Design the frame of a display window on the nose of a field robot. It lies on a 2 mm sheet panel that has an opening of 462 × 142 mm with fully round ends; the opening's centre is the datum, and a flat area of 600 × 240 mm around it is free. The frame holds a 4 mm pane, 484 × 164 mm with round ends, which is bonded in from behind. It also carries a 1.1 kg display behind the panel, by four M4 screws at 150 mm to either side and 91 mm above and below. No screw may show from the front. Branches brush past, and rain runs down it. Five frames are built each year.

All screws come from inside, so the frame must be thick enough for blind threads and wide enough for thread and pane side by side. I take 12 mm 6061-T6 plate: the ring is laser cut, then rebate and chamfers are milled.

The ring is 520 × 200 mm outside with a 462 × 142 mm opening, a rim of 29 mm. The rebate at its back is 487 × 167 mm and 4.5 mm deep. The pane laps 11 mm behind the rim, with 1.5 mm all round for adhesive, and stays 0.5 mm clear of the panel.

The M4 threads lie in the 16.5 mm outside the rebate. They are 7 mm deep with an 8.4 mm core hole, so 3.6 mm of metal closes the front. Two more, 251 mm to either side, hold the frame when the display is out.

A 4 mm outer chamfer lets branches slide off; a 3 mm inner one opens the view.

Laid dry on the panel, the frame would let rain creep in behind it and reach the display through the panel's opening. So I bed it on an unbroken 3 mm bead of neutral silicone, laid 3.5 mm in from its outer edge; the panel's screw holes begin 6.75 mm in, so they stay dry too. All six screws are drawn up while the bead is wet, and what squeezes out is wiped off.

The part in CadQuery (millimetres):

```python
"""Window bezel. A bead of silicone beds it on the panel, and is not drawn."""

import cadquery as cq

WINDOW = (520, 200)
WINDOW_RIM = 29
WINDOW_T = 12
PANE_T = 4
PANE_LAP = 11
WINDOW_CHAMFERS, REBATE_RIM, REBATE_DEPTH = (4, 3), WINDOW_RIM - PANE_LAP - 1.5, PANE_T + 0.5
PITCH = {3: 0.5, 4: 0.7, 5: 0.8, 6: 1, 8: 1.25, 10: 1.5, 12: 1.75}


def grid(dx, dy):
    return [(i * dx / 2, j * dy / 2) for i in (1, -1) for j in (1, -1)]


DISPLAY_SCREWS = grid(300, WINDOW[1] - 18)
WINDOW_SCREWS = [((WINDOW[0] - 18) / 2, 0), (-(WINDOW[0] - 18) / 2, 0)]


def slot(rim, height):
    """A slot set in from the window's outline by the rim."""
    width, depth = [size - 2 * rim for size in WINDOW]
    return cq.Workplane("XY").slot2D(width, depth).extrude(height)


def drill(body, places, d, depth):
    return body.cut(cq.Workplane("XY").pushPoints(places).circle(d / 2).extrude(depth))


def tap(body, places, size, depth):
    """A blind thread; its core is drilled two pitches deeper."""
    body = drill(body, places, size, depth)
    return drill(body, places, round(size - PITCH[size] + 0.01, 1), depth + 2 * PITCH[size])


part = slot(0, WINDOW_T).faces(">Z").edges().chamfer(WINDOW_CHAMFERS[0])
part = part.cut(slot(WINDOW_RIM, WINDOW_T))
opening = part.faces(">Z").val().innerWires()[0]
part = part.newObject(opening.Edges()).chamfer(WINDOW_CHAMFERS[1])
part = part.cut(slot(REBATE_RIM, REBATE_DEPTH))
part = tap(part, DISPLAY_SCREWS + WINDOW_SCREWS, 4, 7)

result = part
```
